- Ties two legs of a grinder's frame together at deck height, and carries the chute that the mince slides down.
- Datum: the rail's top edge on the frame's outer end face, midway between the legs.
- Legs: 3 mm thick flanges, flush with the outer face, 270 mm apart.
- Chute: a flat flange 188 mm wide lies against the outer face, from 2 to about 36 mm below the top. It has two 4.8 mm holes, 70 mm either side of the middle and 20 mm down.
- Load: 2 kg of mince at the chute's lip, 150 mm out.
- Another frame member lies 49 mm in from the outer face.
- Mince and wash water splash it daily.
- Quantity: 1,000 a year.

A tie with a flat face for the chute is a plain job for steel angle. I take 40 x 40 x 3 mm in S235, sawn square to 270 mm so that it drops between the legs' flanges and is welded flush.

The 40 mm side hangs down and backs the chute's flange over its whole height. The inward flange stiffens the rail, and stops 9 mm short of the next member.

Two 4.8 mm holes, 140 mm apart and 20 mm below the top, match the chute and pass M4 screws. They sit at mid-height of the side, with room for a nut behind. The load is only 20 N x 150 mm = 3 Nm, so strength doesn't decide the section. Paint protects it after welding.

The model, in OpenSCAD:

```openscad
// Chute rail, drawn upside down: z runs down from the top edge, y inward from the outer face.

$fn = 96;

WIDTH = 350;
ANGLE = 40;
WALL = 3;
END_SPAN = WIDTH - 2 * ANGLE;
SCREW_CLEAR = 4.8;
CHUTE_SCREW_Y = 70;
CHUTE_SCREW_DROP = 20;
CHUTE_RAIL_HOLES = [for (s = [-1, 1]) [s * CHUTE_SCREW_Y, CHUTE_SCREW_DROP]];
length = END_SPAN;
size = ANGLE;
side_holes = CHUTE_RAIL_HOLES;

module bar() {
    rotate([90, 0, 90])
        linear_extrude(height = length, center = true)
            polygon([[0, 0], [size, 0], [size, WALL], [WALL, WALL], [WALL, size], [0, size]]);
}

module holes() {
    for (p = side_holes)
        translate([p[0], 0, p[1]])
            rotate([90, 0, 0])
                cylinder(h = 4 * WALL, d = SCREW_CLEAR, center = true);
}

difference() {
    bar();
    holes();
}
```
